We need the body of a quick-change bit holder for a screwdriving spindle: 1.8 N m, 71 N thrust, 1,000 rpm. All depths are below the gearbox's mounting face. The output shaft is 14 mm, ends at 25, and has a 1 mm flat from 6 down. The gearbox's pilot ends at 3, and a mounting plate with a 50 mm bore hides everything down to 10. An 8 x 30 pin passes the thrust from the shaft to the bit. The bit is a 6.35 hexagon starting at 55, with a groove at 64.5 for a 3.5 mm latch ball. Around the nose go a ring of 13.6 bore from 47 to 52, a spring of 14.4 bore, and a release sleeve of 12.1 bore from 63 to 73 that lifts 5. A snap ring for a 12 mm shaft, 0.8 thick and of 11 bore, holds the sleeve, its lower face at 71.8. A nozzle starts at 92. Volume: 400 a year.

The neighbours sit round one axis, so the body is turned, from 303 stainless, which cuts cleanly and doesn't rust in the hand. It runs from 4 to 73 mm deep, 1 mm clear of the gearbox's pilot.

The top is 20 mm across, which leaves a 3 mm wall round the shaft for two M4 set screws on its flat. They sit at 13 and 21 mm, below the mounting plate, where a key reaches them.

The nose steps down for its parts: a 15 mm shoulder stops the ring, 13.5 mm guides the spring, and 12 mm carries the sleeve. The step at 58 mm ends the sleeve's lift.

The hexagon socket is broached from below. Its corners are narrower than the 8.1 mm pin bore, so the pin can't drop out. The ball's hole is drilled short, and a 3.1 mm lip keeps the ball when the bit is out.

The part in FreeCAD (millimetres):

```python
"""Chuck body."""

import math
import FreeCAD as App
import Part
from FreeCAD import Vector

UP = Vector(0, 0, 1)
AFT = Vector(0, 1, 0)
FORE = Vector(0, -1, 0)
LEAD_IN = 0.5
SERVO_SHAFT = 14
SHAFT_END = -25
CHUCK_D, CHUCK_NECK, CHUCK_NOSE, CHUCK_Z, CHUCK_SCREW_ZS = 20, 15, 12, (-4, -39, -43, -47, -73), (-13, -21)
BIT_HEX = 6.35
BIT_TOP = -55
THRUST_PIN_D, BALL_D, BALL_Z = 8, 3.5, BIT_TOP - 9.5
BALL_LIP_D, BALL_SEAT_DEEP, DRILL_POINT = 3.1, 2.45, 118  # the ball's hole is drilled short, so that a lip keeps it out of the socket
SLEEVE_H = 10
SLEEVE_LIFT = 5
CHUCK_STEP = 13.5
CLIP_Z = -71.8
OVERRUN = 1  # drills start this far outside the face


def drilled(point, out, d, deep):
    return Part.makeCylinder(d / 2, deep + OVERRUN, point + out * OVERRUN, out * -1)


def coned(point, out, d, mouth):
    """A 90 degree cone from the mouth down to the hole."""
    return Part.makeCone(mouth / 2, d / 2, (mouth - d) / 2, point, out * -1)


def seat(point, out, d, deep):
    """A bore with a lead-in."""
    return [drilled(point, out, d, deep), coned(point, out, d, d + 2 * LEAD_IN)]


def turned(profile):
    """Revolves an outline of (diameter, z) about z."""
    points = [Vector(d / 2, 0, z) for d, z in profile]
    half = Part.Face(Part.makePolygon(points + points[:1]))
    return half.revolve(Vector(0, 0, 0), UP, 360)


def hexagon(across, z, high):
    r = across / 2 / math.cos(math.radians(30))
    points = [Vector(r * math.cos(math.radians(60 * i)), r * math.sin(math.radians(60 * i)), z) for i in range(6)]
    return Part.Face(Part.makePolygon(points + points[:1])).extrude(UP * high)


SLEEVE_STOP, BALL_HOLE_D = CHUCK_Z[4] + SLEEVE_H + SLEEVE_LIFT, BALL_D + 0.1

top, taper, neck, shoulder, end = CHUCK_Z
chuck = turned([(0, top), (CHUCK_D - 1, top), (CHUCK_D, top - 0.5), (CHUCK_D, taper), (CHUCK_NECK, neck), (CHUCK_NECK, shoulder), (CHUCK_STEP, shoulder),
                (CHUCK_STEP, SLEEVE_STOP), (CHUCK_NOSE, SLEEVE_STOP), (CHUCK_NOSE, CLIP_Z + 0.9), (CHUCK_NOSE - 1, CLIP_Z + 0.9), (CHUCK_NOSE - 1, CLIP_Z),
                (CHUCK_NOSE, CLIP_Z), (CHUCK_NOSE, end + 0.3), (CHUCK_NOSE - 0.6, end), (0, end)])

cuts = seat(Vector(0, 0, top), UP, SERVO_SHAFT, top - SHAFT_END)
cuts.append(drilled(Vector(0, 0, top), UP, THRUST_PIN_D + 0.1, top - BIT_TOP))
cuts.append(hexagon(BIT_HEX + 0.07, end, BIT_TOP - end))
cuts += [drilled(Vector(0, -CHUCK_D / 2, z), FORE, 4, CHUCK_D / 2) for z in CHUCK_SCREW_ZS]
cuts.append(drilled(Vector(0, -CHUCK_NOSE / 2, BALL_Z), FORE, BALL_LIP_D, CHUCK_NOSE / 2))
cuts.append(drilled(Vector(0, -CHUCK_NOSE / 2, BALL_Z), FORE, BALL_HOLE_D, BALL_SEAT_DEEP))
cuts.append(Part.makeCone(BALL_HOLE_D / 2, 0, BALL_HOLE_D / 2 / math.tan(math.radians(DRILL_POINT / 2)),
                          Vector(0, BALL_SEAT_DEEP - CHUCK_NOSE / 2, BALL_Z), AFT))
for tool in cuts:
    chuck = chuck.cut(tool)

result = chuck.removeSplitter()
Part.show(result)
```
